A joint drive has its angle sensor at the motor end, but must read the slow output hub at the other end. This part brings the hub's rotation to the sensor through the hollow motor shaft.

Measure from the hub's end face, along the axis:
- The hub has a 5 mm bore, open to more than 20 mm deep.
- The motor shaft, bore 8 mm, runs from 4 to 75 mm and turns at up to 4,000 rpm round the part.
- A lip seal for a 6 mm shaft sits at 4 to 6 mm and keeps gear grease out.
- The sensor's face is at 79.3 mm. It reads a 4 × 3 mm disc magnet, glued on, across a 0.8 mm gap.

No load beyond seal friction. With four drives per machine we need 400 a year.

The magnet's outer face must stand at 79.3 − 0.8 = 78.5 mm. A pocket 4.1 mm across and 2 mm deep centres the magnet and leaves 1 mm of it showing, so the rod ends at 77.5 mm.

The seal asks for 6 mm, which also leaves 1 mm all round to the spinning shaft. Ground 6 mm bar already has that size and a smooth skin, so the long part needs no turning. Bar that is only drawn won't do: its lengthwise marks would let grease past the lip. Stainless 303 machines well and is nearly non-magnetic, so it disturbs the magnet's field little.

The foot is turned to 5.02 mm over 10 mm and pressed into the hub, so there is no play between hub and magnet. The step from 5 to 6 mm stops against the hub's face and sets the sensor gap without adjustment. Chamfers of 0.4 mm at both ends ease the pressing and the way through the seal.

The model, in CadQuery:

```python
"""Sensor rod. Pressed into the hub up to its shoulder; it holds the magnet beyond the end of the shaft.

z runs from the hub towards the sensor; the hub's end face lies at z = 29.
"""

import cadquery as cq

ROLLER_Z = 9
ROLLER_T = 13
CLAMP_DISC_T = 4
FLEX_Z = ROLLER_Z + ROLLER_T + CLAMP_DISC_T
FLEX_BOSS_T = 3
SHAFT_END = 104
SENSOR_ROD_D, SENSOR_FOOT_D, SENSOR_FOOT = 6, 5, 10
MAGNET_D = 4
MAGNET_Z = SHAFT_END + 0.5
MAGNET_SEAT = 2
LEAD_IN = 0.4
DOWEL_PRESS = 0.02

FLEX_BOSS_TOP = FLEX_Z + FLEX_BOSS_T

result = (
    cq.Workplane("XY", origin=(0, 0, FLEX_BOSS_TOP - SENSOR_FOOT))
    .circle((SENSOR_FOOT_D + DOWEL_PRESS) / 2)
    .extrude(SENSOR_FOOT)
    .faces("<Z").edges().chamfer(LEAD_IN)
    .union(
        cq.Workplane("XY", origin=(0, 0, FLEX_BOSS_TOP))
        .circle(SENSOR_ROD_D / 2)
        .extrude(MAGNET_Z + MAGNET_SEAT - FLEX_BOSS_TOP)
        .faces(">Z").edges().chamfer(LEAD_IN)
    )
    .faces(">Z").workplane(origin=(0, 0, 0))
    .circle((MAGNET_D + 0.1) / 2)
    .cutBlind(-MAGNET_SEAT)
)
```
